The stair sensors of a cleaning robot each have a small shutter that the owner slides by finger to suit the floor. It has to stay where it is put; this part provides the friction.

- It sits in a square recess in the shutter's back, 6.2 × 6.2 mm and 0.85 mm deep.
- The fixed hood runs 0.2 mm above the shutter's back, smooth and flat over the whole slide of 11.6 mm.
- The shutter weighs 0.5 g and must not creep from the robot's vibration.
- A fingertip must still move it easily.
- It is set a few times in the robot's life.
- Three per robot, 300,000 a year.

From the recess's floor to the hood is 0.85 + 0.2 = 1.05 mm. Foam of 1.5 mm is squeezed there by 30%, enough to keep pressing when the mouldings vary by a tenth or two.

At about 5 kPa a pad of 6 × 6 mm presses with 0.18 N, and with a friction of 0.8 it holds 0.14 N. The shutter weighs 0.005 N, so vibration won't shift it, and a finger hardly feels the drag. A detent would hold harder, but only in fixed steps.

The pad is 0.2 mm smaller than its recess so that it drops in, with corners rounded by 0.8 mm. It is glued to the recess's floor. A steel-rule die cuts it from sheet, many at a stroke.

The part in OpenSCAD (millimetres):

```openscad
// Shutter pad.

$fn = 96;

PAD_SIZE = 6;
PAD_T = 1.5;
PAD_CORNER = 0.8;

module tile(width, length, radius) {
    offset(r = radius)
        square([width - 2 * radius, length - 2 * radius], center = true);
}

linear_extrude(height = PAD_T)
    tile(PAD_SIZE, PAD_SIZE, PAD_CORNER);
```
